- Purpose: a threaded seat by which a screw-driven lift leg is bolted to a hollow frame beam. One is welded on the lower beam, facing up, and one under the upper beam, facing down.
- Datum: the pad's centre. Both beams are 180 mm wide, with 16 mm corner radii.
- The leg's end plates are 1,080 mm long. Four M16 bolts come through them at ±50 mm across and ±500 mm along, and reach 17 mm past the joint face.
- At the upper beam the lift screw may rise. Its lock nut, 58 mm across, then comes up to 16 mm past the joint face, on the centre, and the 68 mm bearing washer under the nut up to 2 mm.
- Load: up to 95 kN, pressing on the pad or pulling on its bolts.
- Needed: 12 a year, one pattern for both places.

The beams are hollow, so the bolts need thread outside them. A 20 mm S235 plate gives it: the bolts engage 17 mm and stop 3 mm short of the beam wall. Should the whole 95 kN hang on them, each M16 takes 24 kN.

The plate is 160 mm wide, which leaves 10 mm of the beam's rounded edge on either side for the weld. The rounding starts 16 mm in, so the plate reaches 6 mm over it, and the weld has a gap of 1.2 mm to fill at its root. It is as long as the end plates, 1,080 mm.

The 70 mm hole in the middle lets the screw's lock nut rise into the pad, and clears the 68 mm washer under it by 1 mm all round. At the lower beam the hole has no task, but one pattern then serves both places. Laser cutting gives outline and hole; the four M16 holes are drilled and tapped.

The model, in build123d:

```python
"""Lift pad."""

from build123d import *

PAD_T = 20
SOLE, LIFT_PAD_W, LIFT_BOLTS = (200, 1080, 20), 160, (100, 1000)
SCREW_WAY_D = 70
LOW = (Align.CENTER, Align.CENTER, Align.MIN)
SIDES = (-1, 1)


def grid(dx, dy):
    return [(sx * dx / 2, sy * dy / 2) for sx in SIDES for sy in SIDES]


def bores(d, z0, z1, points=((0, 0),)):
    with Locations(*[(*p, min(z0, z1)) for p in points]):
        Cylinder(d / 2, abs(z1 - z0), align=LOW, mode=Mode.SUBTRACT)


def plate(size, hole=0, holes=()):
    """A rectangle round the origin, from z = 0 up."""
    with BuildPart() as piece:
        Box(*size, align=LOW)
        if holes:
            bores(hole, 0, size[2], holes)
    return piece.part


with BuildPart() as piece:
    add(plate((LIFT_PAD_W, SOLE[1], PAD_T), 16, grid(*LIFT_BOLTS)))
    bores(SCREW_WAY_D, 0, PAD_T)

result = piece.part
```
